In the oil-bath reducer of a transfer cart, the slowest intermediate shaft takes torque from a gear wheel and passes it to the last wheel on the axle. From the case's joint plane, positive toward the motor, ball bearings 35 x 72 x 17 mm have their inner faces at +52 and -52 mm. The driving wheel's hub, bore 36 mm with a 10 x 8 x 32 mm key, fills -52 to -4 mm. The last wheel has 77 teeth of module 3 between 0 and +46 mm, 141 mm from this shaft's axis. The shaft turns at 90 rpm and carries 157 N m, or about 310 N m at peak. Production is 60 a year.

A centre distance of 141 mm at module 3 leaves 94 - 77 = 17 teeth for the pinion. Its root is 43.5 mm across. Bored for a 36 mm shaft with a keyway, it would keep less than 1 mm of steel, so pinion and shaft are one piece.

The steel is 16MnCr5, turned, hobbed and case-hardened, which gives hard teeth on a tough core. The bearing and wheel seats are ground afterwards.

The pinion runs from -4 to +48 mm and overlaps the last wheel at both ends, so small axial errors cost no tooth width. Its end face is also the stop for the driving wheel, which the bearing holds from the other side; no ring or nut is needed. On the far side a 42 mm shoulder stops the other bearing. At peak the 36 mm seat sees 310 N m/9.16 cm³ = 34 MPa in torsion, before its keyway. The tooth forces bend it as well, by roughly 65 MPa, which this steel bears easily.

The model, in CadQuery:

```python
"""Third shaft."""

import math
import cadquery as cq

PRESS_FIT = 0.04
BEARING_FIT = 0.02
KEY_FIT = 0.02
CENTRE_HOLE = 5.5
KEYWAYS = {6: (6, 3.5, 2.8), 8: (7, 4, 3.3), 10: (8, 5, 3.3), 18: (11, 7, 4.4), 20: (12, 7.5, 4.9), 22: (14, 9, 5.4)}  # DIN 6885, by width: height, depth in shaft and hub
GEAR_KEY = (10, 32)
STAGES = [(1.5, 29, 115), (2.5, 19, 77), (3, 17, 77)]  # module, pinion's and wheel's teeth
PINION_FACES = [(26, 52), (-48, -8), (-4, 48)]
BACKLASH = 0.12
GEAR_SEAT = 36
SMALL_BEARING = (35, 72, 17)
CASE_ROOM = 52


def polar(radius, angle):
    return radius * math.cos(math.radians(angle)), radius * math.sin(math.radians(angle))


def tooth_gap(m, teeth, low, high):
    """One gap of a 20 degree involute gear, centred on +X."""
    pitch, pressure = m * teeth / 2, math.radians(20)
    base, root, tip = pitch * math.cos(pressure), pitch - 1.25 * m, pitch + 1.1 * m

    def involute(a):
        return math.tan(a) - a

    def half_gap(r):
        return math.degrees((math.pi * m + 2 * BACKLASH) / (4 * pitch) - involute(pressure) + involute(math.acos(min(base / r, 1))))

    start = max(base, root)
    flank = [(r, half_gap(r)) for r in (start + (tip - start) * share for share in (0, 0.15, 0.4, 0.7, 1))]
    lower = [polar(r, -angle) for r, angle in flank]
    upper = [polar(r, angle) for r, angle in flank]

    gap = cq.Workplane("XY", origin=(0, 0, low))
    if root < base:
        gap = gap.moveTo(*polar(root, -half_gap(root))).lineTo(*lower[0])
    else:
        gap = gap.moveTo(*lower[0])
    gap = gap.spline(lower[1:], includeCurrent=True).threePointArc((tip, 0), upper[-1])
    gap = gap.spline(upper[-2::-1], includeCurrent=True)
    if root < base:
        gap = gap.lineTo(*polar(root, half_gap(root)))
    return gap.threePointArc((root, 0), polar(root, -half_gap(root))).close().extrude(high - low)


module, teeth = STAGES[2][:2]
low, high = PINION_FACES[2]
small_end = CASE_ROOM + SMALL_BEARING[2]

# Radii of the turned section
mouth = CENTRE_HOLE * math.tan(math.radians(30))  # 60 degree centre holes
journal = (SMALL_BEARING[0] + BEARING_FIT) / 2
seat = (GEAR_SEAT + PRESS_FIT) / 2
tip = module * (teeth + 2) / 2
shoulder = 42 / 2

shaft = (
    cq.Workplane("XZ")
    .polyline([
        (0, CENTRE_HOLE - small_end),
        (mouth, -small_end),
        (journal - 1, -small_end),
        (journal, 1 - small_end),
        (journal, 1 - CASE_ROOM),
        (seat, 2 - CASE_ROOM),
        (seat, low),
        (tip - 0.5, low),
        (tip, low + 0.5),
        (tip, high - 0.5),
        (tip - 0.5, high),
        (shoulder, high),
        (shoulder, CASE_ROOM),
        (journal, CASE_ROOM),
        (journal, small_end - 1),
        (journal - 1, small_end),
        (mouth, small_end),
        (0, small_end - CENTRE_HOLE),
    ])
    .close()
    .revolve(360, (0, 0, 0), (0, 1, 0))
)

# Keyway on the +X side of the gear seat
width, length = GEAR_KEY
floor = cq.Plane(
    origin=(GEAR_SEAT / 2 - KEYWAYS[width][1], 0, (low - CASE_ROOM) / 2),
    xDir=(0, 0, 1),
    normal=(1, 0, 0),
)
shaft = shaft.cut(cq.Workplane(floor).slot2D(length, width - KEY_FIT).extrude(width))

# Pinion; a tooth points along +X
gap = tooth_gap(module, teeth, low, high)
for k in range(teeth):
    shaft = shaft.cut(gap.rotate((0, 0, 0), (0, 0, 1), (k + 0.5) * 360 / teeth))

result = shaft
```
